Positions (x, y) in plan from the vehicle's middle, nose toward −y.
- Job: dust-protected (IP54) lid of a duct crawler's drive box, carrying two cameras and a lamp, about 0.2 to 0.3 kg each.
- Box rim: 10 mm wide, outside x ±51, y −62.5 to 99. M3 at x −48: y −52, 1, 52, 88; x 48: −52, −1, 88; also (3, −59.5), (±24, 96). Dowels, 3 mm: (32, −59.5), (32, 96).
- Chain guides, M3: (48, −43.5), (48, −31.5), (−48, 43.5), (−48, 31.5).
- Front camera foot: M4 (13, −98) and countersunk M3 (13, −89) from below, 4 mm dowel (24, −98).
- Lamp bracket, M3: (−13, −98) from below; (−37.5, −36.5), (−18.5, −36.5) from above.
- Rear camera, M3 from below: x 17 and 38, y 10 and 56; 15 mm bush (31.5, 25).
- Sockets, 10.2 mm: (2, −41), (20, −41).
- Circuit board below, four standoffs: x −33 and 25, y 37 and 57.
- Motors pass 0.5 mm beneath.
- 120 a year.

A flat lid with 33 holes suits laser-cut sheet. I take 5052-H32, 3 mm thick: enough for countersinks and clinched hardware, and for a seal groove 1.5 mm deep with as much metal left above it. Groove and fitted holes are machined after cutting, then the deck is anodised.

The groove is 2.7 mm wide and runs 7 mm inside the rim's outer edge, with the rim's screws outside it. A 2 mm cord is squeezed by a quarter while the deck closes metal on metal.

One dowel gets a round hole of 3.1 mm and the other a slot 3.7 mm long, so the 155.5 mm between them needs no tight tolerance.

The rear camera's screws are countersunk from below, because a motor leaves no room for a head at (17, 10). The holes for lamp nuts and standoffs are sized for blind clinch types, which keep the box closed.

Ahead of the box the sheet runs on to y −85, then as a 72 mm tongue to −103, under the foot and the lamp bracket.

The model, in OpenSCAD:

```openscad
// Deck.

$fn = 96;
EPS = 0.01;

CLEARANCE_3 = 3.4;
CLEARANCE_4 = 4.5;
SINK_3 = 6.72;  // ISO 10642 heads
HULL_CORD_GAP = 1.5;
HULL_GROOVE = 2.7;
INNER_X = 45;
PLATE_T = 6;
OUTER_X = INNER_X + PLATE_T;
FRONT_WALL_Y = -59.5;  // the walls' screw lines
REAR_WALL_Y = 96;
FRONT_Y = FRONT_WALL_Y - PLATE_T / 2;
REAR_Y = REAR_WALL_Y + PLATE_T / 2;
DOWEL_D = 3;
LID_DOWEL_X = 32;
LID_HOLE = DOWEL_D + 0.1;  // a hole on the front dowel, a slot on the rear one
LID_SLOT_L = 3.7;
HULL_SEAL_INSET = 7;
HULL_SEAL_R = 6;
HULL_SEAL_Y = (FRONT_Y + REAR_Y) / 2;
HULL_SEAL = [2 * (OUTER_X - HULL_SEAL_INSET), REAR_Y - FRONT_Y - 2 * HULL_SEAL_INSET, HULL_SEAL_R];  // its centre line
SHEET_T = 3;
DECK_FRONT_Y = -85;
DECK_CORNER_R = 3;
TONGUE_W = 72;
TONGUE_Y = -103;
RIM_SCREW_X = INNER_X + PLATE_T / 2;
DECK_SCREW_Y = [[-1, [-52, 1, 52, 88]], [1, [-52, -1, 88]]];  // on the right, the rear camera's case is bolted down hard over the long span
FRONT_SCREW_X = [3];
REAR_SCREW_X = [-24, 24];
LID_DOWELS = [for (y = [FRONT_WALL_Y, REAR_WALL_Y]) [LID_DOWEL_X, y]];

DECK_SCREWS = concat(
    [for (row = DECK_SCREW_Y) for (y = row[1]) [row[0] * RIM_SCREW_X, y]],
    [for (x = FRONT_SCREW_X) [x, FRONT_WALL_Y]],
    [for (x = REAR_SCREW_X) [x, REAR_WALL_Y]]
);
GUIDE_SCREW_Y = [-43.5, -31.5];
REAR_CAMERA_AT = [30, 67];
LEAD_X = -1.5;
LEAD_AT = 42;
SLEEVE_D = 15;
PLINTH_SCREWS = [for (x = [-8, 13]) for (deep = [11, 57]) [x, deep]];  // across and deep
FOOT_SCREW = [13, -98];
FOOT_DOWEL = [24, -98];
FOOT_DOWEL_D = 4;
FOOT_SUNK_SCREW = [13, -89];  // both screws stand ahead of the axle tube that runs under the deck from y -85 to -63, where a key reaches them from below

function under_rear_camera(p) = REAR_CAMERA_AT - p;

SLEEVE_AT = under_rear_camera([LEAD_X, LEAD_AT]);
LAMP_AT = [-28, -85];
PIVOT_AT = 20.5;
YOKE_TAB_SCREW = [15, -33.5];  // from the middle of its base
YOKE_SCREWS = [[-9.5, 28], [9.5, 28]];  // from above, behind the lamp, into blind nuts
YOKE_AT = LAMP_AT + [0, PIVOT_AT];
NUT_SHANK_D = 4.2;
HEAD_SOCKETS = [[2, -41], [20, -41]];  // lamp, front camera
HEAD_HOLE = 10.2;
BOARD_X = -4;
BOARD_Y = 47;
STANDOFF_D = 4.2;
BOARD_HOLES = [for (x = [-29, 29]) for (y = [-10, 10]) [x, y]];

function under_yoke(p) = YOKE_AT + p;

GUIDE_SCREWS = [for (side = [-1, 1]) for (y = GUIDE_SCREW_Y) [side * RIM_SCREW_X, side * y]];
DECK_STANDOFFS = [for (p = BOARD_HOLES) [BOARD_X + p[0], BOARD_Y - p[1]]];
DECK_NUTS = [for (p = YOKE_SCREWS) under_yoke(p)];
DECK_PLINTH_SCREWS = [for (p = PLINTH_SCREWS) under_rear_camera(p)];
DECK_SUNK = concat(DECK_PLINTH_SCREWS, [FOOT_SUNK_SCREW]);

module holes(points, d) {
    for (p = points)
        translate(p) circle(d = d);
}

module patch(x0, x1, y0, y1) {
    translate([x0, y0]) square([x1 - x0, y1 - y0]);
}

module rounded_rectangle(w, h, radius) {
    offset(r = radius) square([w - 2 * radius, h - 2 * radius], center = true);
}

// The face of an O-ring's groove, about a centre line [width, length, corner radius].
module groove(line, width) {
    difference() {
        rounded_rectangle(line[0] + width, line[1] + width, line[2] + width / 2);
        rounded_rectangle(line[0] - width, line[1] - width, line[2] - width / 2);
    }
}

// A countersunk hole that is drilled upwards from the underside.
module countersunk(d, sink_d, depth) {
    translate([0, 0, -EPS]) {
        cylinder(d = d, h = depth + 2 * EPS);
        cylinder(r1 = sink_d / 2 + EPS, r2 = 0, h = sink_d / 2 + EPS);
    }
}

module outline() {
    // rounds the outer and the inner corners alike
    offset(r = DECK_CORNER_R) offset(r = -2 * DECK_CORNER_R) offset(delta = DECK_CORNER_R) {
        patch(-OUTER_X, OUTER_X, DECK_FRONT_Y, REAR_Y);
        patch(-TONGUE_W / 2, TONGUE_W / 2, TONGUE_Y, FRONT_Y);
    }
}

module deck() {
    difference() {
        linear_extrude(SHEET_T)
            difference() {
                outline();

                holes(HEAD_SOCKETS, HEAD_HOLE);
                holes([SLEEVE_AT], SLEEVE_D);
                holes([FOOT_SCREW], CLEARANCE_4);
                holes([under_yoke(YOKE_TAB_SCREW)], CLEARANCE_3);

                holes(concat(DECK_SCREWS, GUIDE_SCREWS), CLEARANCE_3);
                holes([LID_DOWELS[0]], LID_HOLE);

                holes(DECK_STANDOFFS, STANDOFF_D);
                holes(DECK_NUTS, NUT_SHANK_D);
                holes([FOOT_DOWEL], FOOT_DOWEL_D);

                translate(LID_DOWELS[1])
                    hull()
                        for (side = [-1, 1])
                            translate([0, side * (LID_SLOT_L - LID_HOLE) / 2]) circle(d = LID_HOLE);
            }

        translate([0, HULL_SEAL_Y, -EPS])
            linear_extrude(HULL_CORD_GAP + EPS)
                groove(HULL_SEAL, HULL_GROOVE);

        for (p = DECK_SUNK)
            translate(p) countersunk(CLEARANCE_3, SINK_3, SHEET_T);
    }
}

deck();
```
